Power key of a soft toy that is shipped in a plain carton and must not switch itself on there. Heights in mm, outwards from the face of the housing; everything lies on one axis.

- Switch: button top at −3.0, 3.5 across; it clicks after 0.25 at 2.6 N and must not be crushed by a hard thumb.
- Housing: hole 4.1 across, in a wall 2 thick.
- Cover plate: outer face at +3.4, hole 5.4 across, dished to 8 at that face, opening into a recess 7.4 across that ends at +1.8. The plate is screwed on last and has to hold the key in.
- A flat surface lying on the plate must not press the key; a fingertip must.
- Heights in the stack scatter by a few tenths.
- Indoor use, lint and skin grease, 150,000 a year.

A soft key can protect the switch by itself, so it is silicone, of 80 Shore A, pressed in a shut mould.

The head is 5 across and ends 0.2 below the plate's face, out of reach of a flat surface. A flange, 7 across and 0.8 thick, is trapped in the plate's recess. Its shoulder rests 1.0 above the housing, and that is the whole travel.

The stem, 3.5 across and 3.7 long, ends 0.3 short of the button, so scatter in the stack can't hold the switch down. The button moves 0.25 to its click. The other 0.45 squeezes the stem by 12 %, and then the shoulder lands on the housing, which takes any harder push. Part of that squeeze comes before the click, so the hardness counts. At 80 Shore A, about 9 MPa, the stem gives 1 mm per 23 N: 0.11 at the click's 2.6 N, which leaves 0.34 for scatter. At 50 Shore A, about 2.5 MPa, it would give 0.4, and some keys would land without a click. At the landing the switch bears some 11 N, or 18 N where the stack is 0.3 tight. Silicone comes within 5 Shore of its order, and at 85 Shore A, about 13 MPa, that 18 N becomes 26 N; the switch's data sheet must allow 30 N. Without that soft stretch, the shoulder might land before the click in one toy, or the switch be crushed in another.

The head's edge is rounded to 0.6 for the finger.

The part in FreeCAD (millimetres):

```python
"""Key cap. z = 0 is the shoulder, which rests 1.0 above the face of the housing; z points outwards."""

import FreeCAD as App
import Part
from FreeCAD import Vector

CLOTH = 0.3
BOARD_T = 1
PORT_BOARD_Y = 31
PORT_LAND = 40
PORT_PLATE = (31, 19, 3.2)
PORT_Y = PORT_LAND + CLOTH * 2 / 3  # the cover plate's underside: the toy's cloth, squeezed to 0.2, lies between it and the housing
KEY_D = 5
KEY_FLANGE_D = 7
KEY_FLANGE_T = 0.8
KEY_STEM = 3.5
KEY_SUNK = 0.2
KEY_PLAY, KEY_SQUEEZE = 0.3, 0.45  # free play before the switch, and the stem's squeeze, of which 0.11 is spent by the click: what is left of each outlasts the stack's scatter
SWITCH_H = 5
SWITCH_TRAVEL = 0.25
KEY_STROKE = KEY_PLAY + SWITCH_TRAVEL + KEY_SQUEEZE

stem = PORT_LAND + KEY_STROKE - (PORT_BOARD_Y + BOARD_T + SWITCH_H + KEY_PLAY)
height = PORT_Y + PORT_PLATE[2] - KEY_SUNK - PORT_LAND - KEY_STROKE
cap = Part.makeCylinder(KEY_D / 2, height)
cap = cap.makeFillet(0.6, [e for e in cap.Edges if e.CenterOfMass.z > height - 0.01])
cap = cap.fuse(Part.makeCylinder(KEY_FLANGE_D / 2, KEY_FLANGE_T))
cap = cap.fuse(Part.makeCylinder(KEY_STEM / 2, stem, Vector(0, 0, -stem)))

result = cap.removeSplitter()
Part.show(result)
```
